A small gear motor swings a moulded brush arm ±85° over the track of a variable transformer. This part joins the two. Heights are measured from the brush track.

- Motor shaft: 6 mm in diameter, 5.5 mm over its flat. It ends at 23.8 mm, and the flat starts at 11.8 mm.
- The motor's boss and the fixed plate around it end at 8.8 mm and must not be rubbed.
- The arm's underside lies at 32 mm. It has a central recess 10 mm in diameter and 4.5 mm deep, and two 4.5 mm holes, each 11 mm from the axis.
- Torque: 1 N m rated, 2 N m at most. The two brush springs lift the arm with up to 8.6 N.
- Live nuts under the arm start 23 mm from the axis; keep 5.5 mm away from them.
- The arm must come off for service.
- Make 4,500 a year.

The part has to bridge from a thin motor shaft to a broad seat for the arm, so it is a hollow hub with a flange. All its main faces are round about one axis, which makes it a turned part. Free-cutting steel machines quickly and holds small threads; zinc plating protects it.

The hub is 16 mm in diameter and starts at 9.3 mm, 0.5 mm above the boss. Its reamed 6.03 mm bore fits the motor shaft over 14.5 mm. An M4 set screw at 16 mm bears on the flat, and holds against both torque and lift. The hub's wall gives it 5 mm of thread.

The flange is 32 mm wide and 5 mm thick, and stays 7 mm from the live nuts. Two M4 threads in it hold the arm; at 2 N m each screw sees 2/(2 x 0.011) = 91 N across it. A spigot of 9.8 mm, 4 mm high, centres the arm and stops short of the recess's end, so the arm seats on the flange.

The model, in OpenSCAD:

```openscad
// Arm shaft. Hollow shaft on the motor's D shaft, with a flange and a spigot for the arm.

$fn = 96;
eps = 0.01;

EDGE = 0.5;  // chamfer on turned ends
GEAR_MOTOR_SPUR_SHAFT = 6;  // shaft diameter
CORE_H = 48;
FORM_WALL = 2.5;
RIM_H = 1.5;
FACE_BUILD = 2.5;
RIM_BUILD = 1.1;  // height of the wire above the rim of the coil's form
COIL_H = CORE_H + 2 * (FORM_WALL + RIM_H + RIM_BUILD);
PAD_T = 11;  // rubber pads under the transformer's coil, squeezed
PLATE_PAD_T = 2.9;
COIL_Z = PAD_T + COIL_H / 2;  // the coil's middle, above the sheet under its pads; TRACK_Z, PLATE_Z and PLATE_TOP count from there too, the shaft's own heights from the track
TRACK_Z = PAD_T + COIL_H;
PLATE_Z = COIL_Z + CORE_H / 2 + FORM_WALL + FACE_BUILD + PLATE_PAD_T;
PLATE_T = 6;
PLATE_TOP = PLATE_Z + PLATE_T;
MOTOR_SHAFT_D = GEAR_MOTOR_SPUR_SHAFT;
HUB_D = 16;
HUB_FLANGE_D = 32;
HUB_FLANGE_T = 5;
HUB_SPIGOT = 10;
HUB_SCREW_Y = 11;
HUB_SET_Z = 16;
HUB_BORE = MOTOR_SHAFT_D + 0.03;
HUB_SPIGOT_H = 4;
SPIGOT_PLAY = 0.2;
HUB_Z = PLATE_TOP - TRACK_Z + 0.5;
ARM_Z = 32;
SIDES = [-1, 1];

// Half section of the turned shaft: radius, height
module profile() {
    bore = HUB_BORE / 2;  // reamed
    hub = HUB_D / 2;
    flange = HUB_FLANGE_D / 2;
    spigot = (HUB_SPIGOT - SPIGOT_PLAY) / 2;
    flange_z = ARM_Z - HUB_FLANGE_T;
    top = ARM_Z + HUB_SPIGOT_H;

    polygon([
        [bore, HUB_Z],
        [hub - EDGE, HUB_Z],
        [hub, HUB_Z + EDGE],
        [hub, flange_z],
        [flange - EDGE, flange_z],
        [flange, flange_z + EDGE],
        [flange, ARM_Z - EDGE],
        [flange - EDGE, ARM_Z],
        [spigot, ARM_Z],
        [spigot, top - EDGE],
        [spigot - EDGE, top],
        [bore, top]
    ]);
}

module shaft() {
    difference() {
        rotate_extrude() profile();
        for (s = SIDES)
            translate([0, s * HUB_SCREW_Y, ARM_Z - HUB_FLANGE_T - eps])
                cylinder(r = 2, h = HUB_FLANGE_T + 2 * eps);  // M4
        translate([-HUB_D / 2 - eps, 0, HUB_SET_Z])
            rotate([0, 90, 0])
                cylinder(r = 2, h = HUB_D / 2 + eps);  // M4
    }
}

shaft();
```
